Design the upright at one side of a cabinet's framed back, seen from the front on the left. The frame squares the case, and a strap to the wall pulls on this upright when a child hangs on an open door: allow 140 N.

Heights are from the floor, widths from the inner face of the cabinet's end. The end has a rebate 7 mm deep and 15 mm front to back for the frame. Horizontal frame members, 15 mm thick, finish at 205.1 mm and start again at 739.9 mm; each has a central groove 4.2 mm wide and 10.5 mm deep along that edge. A 4 mm panel fills the frame, its edge 41 mm from the end's face. A shelf's rear edge has a pilot hole for a 4 mm screw at 420 mm height, 25 mm in. The strap's 4.2 mm screw, 12 mm of it in wood, goes in at 715 mm. 500 a year.

The strap decides the thickness: its screw needs 12 mm of wood, so the stile is solid mahogany 15 mm thick, with the grain upright. That also fills the rebate flush.

It is 56.5 mm wide: 50 mm shows inside and 6.5 mm lies in the 7 mm rebate, leaving room for glue. Between shoulders it is 534.8 mm long. A 4 mm tenon, 10 mm long, at each end enters the horizontal members' grooves, so the same grooves hold both panel and stile and no mortises are needed. A groove 10 mm deep and 4.2 mm wide down the inner edge takes the panel with 1 mm to spare.

The stile is sawn to length, drilled, then grooved and tenoned with a disc cutter. A countersunk hole takes the shelf screw, which ties the frame to the shelf. The strap gets a 2.8 mm pilot, 12 mm deep, on the stile's centre line, so that the wood doesn't split.

The part in CadQuery (millimetres):

```python
"""Left back stile.

The origin is the stile's middle: 472.5 above the floor, 21.75 in from the end's inner face.
Seen from the front, x points right, y to the rear and z up.
"""

import cadquery as cq

WIDTH = 1700
HEIGHT = 805
BOARD = 15
BASE_H = 140
SHELF_Z = 420
TONGUE = 7
FIT = 0.2
GLUE_ROOM = 0.5
BAY = (WIDTH - 3 * BOARD) / 2
BAY_X = (BAY + BOARD) / 2
END_X = WIDTH / 2 - BOARD
FLOOR, CEILING = BASE_H + BOARD, HEIGHT - BOARD
INNER_H = CEILING - FLOOR
MID_Z = (FLOOR + CEILING) / 2
FRAME_W = 50
PANEL_T = 4
FRAME_GROOVE = 10
BACK_W, BACK_H = 2 * (END_X + TONGUE - GLUE_ROOM), INNER_H - FIT
STILE_W = BACK_W / 2 - END_X + FRAME_W
STILE_L = BACK_H - 2 * FRAME_W
STILE_X = (BACK_W - STILE_W) / 2
SHELF_SCREW_X = (BAY - FRAME_W) / 2
STILE_SCREWS = [(BAY_X + SHELF_SCREW_X - STILE_X, SHELF_Z - MID_Z)]
STRAP_Z = 715
SCREW_D = 4
CLEAR_D = 4.5
PILOT_D = 2.8
PILOT_DEPTH = 12
SUNK = 0.5
SINK_D = 2 * (SCREW_D + SUNK)
REAR = cq.Workplane("ZX", origin=(0, BOARD / 2, 0))  # local x is z, local y is x


def make_back_stile(width, grooved, screws):
    groove = (
        cq.Workplane()
        .pushPoints([(s * width / 2, 0) for s in grooved])
        .box(2 * FRAME_GROOVE, PANEL_T + FIT, INNER_H)
    )
    return (
        cq.Workplane()
        .box(width, BOARD, STILE_L)
        .box(width, PANEL_T, STILE_L + 2 * FRAME_GROOVE)
        .cut(groove)
        .copyWorkplane(REAR)
        .pushPoints([(z, x) for x, z in screws])
        .cskHole(CLEAR_D, SINK_D, 90)
    )


side = -1

result = (
    make_back_stile(STILE_W, [-side], [(side * x, z) for x, z in STILE_SCREWS])
    .copyWorkplane(REAR)
    .pushPoints([(STRAP_Z - MID_Z, 0)])
    .hole(PILOT_D, PILOT_DEPTH)
)
```
